This compound gear is the middle reduction in the wheel drive of a small floor robot. It turns on a fixed 2 mm steel pin between the case floor (height 0) and a boss on the cover at 10.35 mm. At a centre distance of 23.6 mm it drives the axle's gear: 47 teeth, module 0.8, profile shift -0.3, at heights 0.5 to 5.5. At 18.6 mm on the other side it is driven by a 12-tooth pinion, module 0.6, shift +0.3, at heights 5 to 10.2.

The case wall stands 16 mm from the pin's axis. Peak torque is 0.128 N m, at up to 320 rpm, in either direction. The case is closed and greased once for life. We need 600,000 a year.

The centre distances settle the teeth. At module 0.8, 23.6 mm leaves 12 teeth beside the 47; at module 0.6, 18.6 mm leaves 50 beside the 12. My pinion takes a shift of +0.3, which saves its 12 teeth from undercut, and the wheel takes -0.3 to suit its mate.

The pinion's teeth carry 0.128 / 0.0048 = 27 N. On 5 mm of face with a form factor of 0.3 that is 22 MPa, so moulded acetal is enough, and it runs well on a greased steel pin. The bore is 2.15 mm.

Even walls keep the wheel round as it shrinks. Its web is 1.8 mm thick between a rim and a 12.4 mm hub. Where pinion and wheel join, the hub would be a thick lump, so a ring-shaped recess 2 mm deep splits it into two walls of about 1.4 and 1.7 mm. Three pin gates, evenly spaced on the floor of that recess, let the teeth fill evenly; a single one beside the bore would fill one side first and pull the wheel out of round.

The part in CadQuery (millimetres):

```python
"""Second gear. Its pin's axis is z; z = 0 lies 2 mm below the case floor."""

import math
import cadquery as cq

PINION, SHIFT = 12, 0.3
WHEEL_STAGES = [(0.8, 47), (0.6, 50), (0.5, 44)]  # module and wheel's teeth, from the axle to the motor
CASE_BASE = 2
CASE_H = 12.6


def polar(r, angle, x=0, y=0):
    return x + r * math.cos(math.radians(angle)), y + r * math.sin(math.radians(angle))


def turned(*corners):
    """A section of (radius, z) corners, revolved about z."""
    return cq.Workplane("XZ").polyline(corners).close().revolve(360, (0, 0, 0), (0, 1, 0))


def teeth(module, count, z0, shift=0, gap_first=False):
    """A spur gear's outline at z0, 20 degree involute, with a tooth or a gap on +x."""
    pitch, pressure = module * count / 2, math.radians(20)
    base, root, tip = pitch * math.cos(pressure), pitch + module * (shift - 1.25), pitch + module * (shift + 0.95)
    thick = module * (math.pi / 2 + 2 * shift * math.tan(pressure) - 0.12)
    involute = lambda a: math.tan(a) - a
    half = lambda r: math.degrees(thick / 2 / pitch + involute(pressure) - involute(math.acos(min(base / r, 1))))
    low, step = max(base, root), 360 / count
    middle = (low + tip) / 2
    profile = cq.Workplane("XY", origin=(0, 0, z0)).moveTo(*polar(root, step * (gap_first / 2 - 1) + half(root)))
    for k in range(count):
        at = step * (k + gap_first / 2)
        profile = profile.lineTo(*polar(root, at - half(root)))
        if low > root:
            profile = profile.lineTo(*polar(low, at - half(low)))
        profile = (
            profile.threePointArc(polar(middle, at - half(middle)), polar(tip, at - half(tip)))
            .lineTo(*polar(tip, at + half(tip)))
            .threePointArc(polar(middle, at + half(middle)), polar(low, at + half(low)))
        )
        if low > root:
            profile = profile.lineTo(*polar(root, at + half(root)))
    return profile.close()


TIER_B = (8, 12)


def gear_wheel(module, count, z0, z1, hub):
    """A wheel with a rim, a thin web and a hub."""
    rim = module * (count / 2 - 1.25 - SHIFT) - 1.5
    wheel = teeth(module, count, z0, -SHIFT, True).extrude(z1 - z0)
    for face, way in ((z0, 1), (z1, -1)):
        web = face + way * (z1 - z0 - 1.8) / 2
        wheel = wheel.cut(turned((hub / 2, face), (rim, face), (rim - 0.1, web), (hub / 2 + 0.1, web)))
    return wheel


def pinion(module, count, z0, z1):
    return teeth(module, count, z0, SHIFT).extrude(z1 - z0)


bore = cq.Workplane("XY").circle(2.15 / 2).extrude(CASE_H)
recess = (
    cq.Workplane("XY", origin=(0, 0, TIER_B[0] + 2))
    .circle(9 / 2)
    .circle(5 / 2)
    .extrude(TIER_B[1] - TIER_B[0] - 1)
)

gear = (
    gear_wheel(*WHEEL_STAGES[1], *TIER_B, 12.4)
    .union(pinion(WHEEL_STAGES[0][0], PINION, CASE_BASE + 0.2, TIER_B[0] + 1))
    .cut(bore)
    .cut(recess)
)

result = gear
```
